The infeed conveyors of a food line stand on four supports each side of the aisle, in two pairs. Heights count from the floor.

The support carries a level rail, 40 mm wide, whose underside is at 715 mm. Below, it stands on a plate whose top is at 70 mm. A levelling foot's M12 spindle comes up through the middle of that plate and ends at 100 mm; screwed fully in, it reaches 28 mm further up the support. A cross tie, 40 mm square, joins the two supports of a pair at 300 mm; their inner faces are 314 mm apart.

Each takes up to 1 kN downward, since an uneven floor can leave two of four carrying the load. Someone may also lean on the conveyor with 300 N. Hosed down every night. 80 a year, all joints permanent.

From 70 to 715 mm the leg is 645 mm long. The foot's spindle rises 30 mm inside it, and 58 mm when screwed fully in, so it has to be hollow.

I use 40 x 40 x 3 mm stainless 304 box. It matches the rail's width above, so no ledge is left to hold water, and its flat faces take the tie without coping. At this number it is simply sawn square at both ends; rail and foot plate are welded on and close it, all but the thread of the levelling foot. Water can seep in along that, so the spindle goes in with food-grade thread sealant that stays soft.

The downward load hardly matters: 1 kN on about 420 mm² is 2.4 MPa. Leaning decides more. If one leg takes all 300 N at its top, 300 x 645 mm on about 4,700 mm³ gives 41 MPa.

There are no holes. Each one would let wash water into the box.

The model, in FreeCAD:

```python
"""Infeed leg; z = 0 is its lower end, 70 mm above the floor."""

import FreeCAD as App
import Part
from FreeCAD import Vector

BELT_Z = 950
SIDE_LOW = -215
BOX_W, BOX_WALL = 40, 3
STAND_FOOT = 70


def rounded_box(w, h, length, radius):
    box = Part.makeBox(w, h, length, Vector(-w / 2, -h / 2, 0))
    upright = [e for e in box.Edges if e.BoundBox.ZLength > length / 2]
    return box.makeFillet(radius, upright)


def box_section(w, h, wall, length):
    outer = rounded_box(w, h, length, 2 * wall)
    inner = rounded_box(w - 2 * wall, h - 2 * wall, length, wall)
    return outer.cut(inner)


w = BOX_W
h = BOX_W
wall = BOX_WALL
length = BELT_Z + SIDE_LOW - BOX_W / 2 - STAND_FOOT

result = box_section(w, h, wall, length)
Part.show(result)
```
